- Job: shields eight infrared emitters whose beams guard a litter box's waste chute against a pinched hand. Each beam must reach its own receiver and not stray.
- Datum: centre of the circuit board's back face; x along the board, y up, z across the chute.
- Board: 110 x 33 x 1.6 mm, held by 2.2 mm screws at x = ±49, y = -11.
- Emitters: x = -49 to 49 in steps of 14, y = 9.5; each needs 6 x 4 mm. Lens 2 mm above the board.
- Receivers: x = ±28, y = -8.5, z = 235. Each sees the four emitters on its own side.
- Base: two screw bosses for 2.9 mm screws, tops at y = -9.5, at x = ±63, z = 1.5.
- A clear pane stands from z = 18 on.
- Damp and dust behind the pane. 30,000 a year.

Stray light would let a receiver see past a hand, so each emitter gets its own closed cell and looks out through a 3 mm hole. The part is ABS coloured with carbon black, which blocks infrared without paint; a black made with dyes can let it through.

The front wall is 1.8 mm thick and ends at z = 17, just short of the pane. The holes don't stand straight in front of the emitters. Each lies on the line to its receiver, up to 1.1 mm to the side and 1 mm lower. The cells grow by as much as that needs.

Two bosses inside take the board's screws, so board and mask go into the base as one unit and stay aligned. Two ears at the ends stand on the base's bosses. They are forked, with slots 3.2 mm wide.

Cells, bosses and ears all point the same way, toward the board. The mould opens along z without a slide.

CAD program (build123d, mm):

```python
"""Emitter mask."""

from math import radians, tan
from build123d import *

DRAFT = 0.6
UP = (0, 0, 1)
DOWN = (0, 0, -1)
SIDES = (1, -1)
PILOT = {2.2: 1.75, 2.9: 2.3, 3.5: 2.8, 4.2: 3.3}  # holes for ISO 7049 thread-forming screws
BOSS = {2.2: 5.0, 2.9: 6.4, 3.5: 7.6, 4.2: 9.0}
BOARD = 1.6
BEAM_X, BEAM_Z, BEAM_SIZE, BEAM_HOLES = 117.5, 173.5, (110, 33), [(-49, -11), (49, -11)]
EMITTERS, RECEIVERS = [(x, 9.5) for x in range(-49, 50, 14)], [(-28, -8.5), (28, -8.5)]
LED_ROOM = (6, 4)
APERTURE = 3
MASK_FRONT, MASK_WALL, MASK_FOOT_Z, MASK_EAR, MASK_SCREWS = 17, 1.8, 164, 2.8, [(116, -63), (116, 63)]


def at(point, way=UP):
    """A place whose z points along way."""
    return Plane(point, x_dir=(0, 1, 0) if way[0] else (1, 0, 0), z_dir=way).location


def peg(d, length, draft=DRAFT):
    """A pin on z = 0 that narrows by its draft, or widens if that is negative."""
    return Solid.make_cone(d / 2, d / 2 - length * tan(radians(draft)), length) if draft else Solid.make_cylinder(d / 2, length)


def boss(screw, length):
    """A screw boss, from its tip to its root."""
    return peg(BOSS[screw], length, -DRAFT)


def pilot(screw, depth):
    """A cored hole that has the pilot size at half its depth."""
    return peg(PILOT[screw] + depth * tan(radians(DRAFT)), depth)


def slab(x, y, length, r=0.0, draft=DRAFT):
    """A block on z = 0 with round corners, drafted like a peg."""
    lost = length * tan(radians(draft))
    with BuildPart() as block:
        with BuildSketch(Plane.XY.offset(length if draft < 0 else 0)):
            more = max(-lost, 0)
            RectangleRounded(x + 2 * more, y + 2 * more, r + more) if r else Rectangle(x + 2 * more, y + 2 * more)
        extrude(amount=-length if draft < 0 else length, taper=abs(draft))
    return block.part


def outline(points):
    face = Face(Wire.make_polygon([Vector(p) for p in points]))
    return face if face.normal_at().Z > 0 else -face


def across(place):
    """That place on the board on the other side of the chute."""
    return Vector(*place, 2 * BEAM_X)


eyes = [(place, LED_ROOM, across(RECEIVERS[place[0] > 0])) for place in EMITTERS]

back, (screw_x, screw_y) = MASK_FRONT - MASK_WALL, MASK_SCREWS[1]
ear_y, half, top = MASK_FOOT_Z + MASK_EAR / 2 - BEAM_Z, BEAM_SIZE[0] / 2, BEAM_SIZE[1] / 2
with BuildPart() as body:
    with BuildSketch(Plane.XY.offset(back)):
        side = [(half, 1.5 - top), (half, ear_y - 4), (screw_y + 6, ear_y - 4), (screw_y + 6, ear_y + 4), (half, ear_y + 7), (half, top - 0.5)]
        add(outline(side + [(-x, y) for x, y in side[::-1]]))
    extrude(amount=MASK_WALL)
    for place, room, target in eyes:
        lens = Vector(*place, BOARD + 2)
        aperture = lens + (target - lens) * ((back + MASK_WALL / 2 - lens.Z) / (target.Z - lens.Z))
        spans = [(min(p - size / 2, a - APERTURE / 2 - 0.5), max(p + size / 2, a + APERTURE / 2 + 0.5)) for p, size, a in zip(place, room, aperture)]
        with Locations((*(sum(span) / 2 for span in spans), BOARD)):
            wide, high = (end - start for start, end in spans)
            add(slab(wide + 2.4, high + 2.4, back - BOARD, 1.5, -DRAFT))
            add(slab(wide, high, back - BOARD, 0.5), mode=Mode.SUBTRACT)
        add(at((aperture.X, aperture.Y, back)) * peg(APERTURE, MASK_WALL, 0), mode=Mode.SUBTRACT)
    with Locations(*((*place, BOARD) for place in BEAM_HOLES)):
        add(boss(2.2, back - BOARD))
        add(pilot(2.2, 13), mode=Mode.SUBTRACT)
    with Locations(*((s * screw_y, ear_y, 0) for s in SIDES)):  # forked ears
        add(at((0, 0, back), DOWN) * slab(10, MASK_EAR + 0.2, back + 3))
        add(at((0, 0, BEAM_X - screw_x + 1.6), DOWN) * slab(3.2, 6, 8, 0, -DRAFT), mode=Mode.SUBTRACT)

result = body.part
```
